A T5 belt with steel cords, 4 mm wide, is fitted 1 mm too long over two 15 mm pulleys at 54.5 mm centres, and this part takes up that slack by pressing on the back of the upper run. It rides in a recess of the robot's side wall, 10.6 wide, 8.8 high and 0.8 deep, centred 18.25 ahead of the rear pulley's axis and 6.8 above it; a 2.6 × 8 mm screw comes from outside through 2.2 mm of wall, in a slot that allows 2.5 mm of vertical travel. The belt's middle is 3.25 from the recess floor, a circuit board lies 11.5 above the pulleys' axes, and a stalled motor pulls the belt with 23 N either way. Make 100 a year.

Taking up 1 mm needs only a small dip in the belt, so a sliding block does it without a roller or a spring. Its lower face has a 15 mm radius, the least that a T5 belt may be bent backward.

The block is 10.5 mm wide and 6 mm high, and its sides are filed, where needed, until it just slides, because the recess has to keep it level. A block 10 mm wide would have 0.3 mm of play on each side: the screw could turn it by 10° as it tightens, and the belt might then bend round the block's edge even in mid-travel. The 0.05 mm a side that 10.5 mm leaves allows 1.5° of tilt, and the curve ends at 20.5° instead of 19.5°, so the belt stays on it in mid-travel. It is 6.5 mm long, which covers the belt's full width and takes almost 6 mm of the screw, point included, in a 2.25 mm pilot hole. At the top of its travel it still clears the board by about 0.3 mm.

I print it in PETG on its end: the layers run along the belt and the pilot hole stands upright.

In mid-travel the belt leaves the curve at 18°, and the curve ends at 20.5°. More than about 0.5 mm lower, the belt bends round the block's edge, so a belt that has stretched that far should be replaced. With the full 1.5° of tilt only about 0.1 mm is left, so the block should be pressed down level by its flat top while the screw is tightened.

The model, in build123d:

```python
"""Belt shoe. Presses the belt's upper run down, at the least radius that a T5 belt may be bent backward; about its screw."""

from build123d import *

SHOE_R = 15
SHOE_W = 10.5  # a close fit in the side wall's recess, 10.6 wide, which keeps the shoe level
SHOE_H = 6
SHOE_L = 6.5
GAP = 0.3
LARGE = 2.6
LARGE_PILOT = 2.25

with BuildPart() as shoe:
    with BuildSketch() as shape:
        with Locations((0, SHOE_R - SHOE_H / 2)):
            Circle(SHOE_R)
        Rectangle(SHOE_W, SHOE_H, mode=Mode.INTERSECT)
        fillet(shape.vertices().group_by(Axis.Y)[-1], 1)
    extrude(amount=-SHOE_L)
    chamfer(shoe.faces().filter_by(Axis.Z).edges(), GAP)
    CounterSinkHole(LARGE_PILOT / 2, LARGE / 2, SHOE_L, 90)

result = shoe.part
```
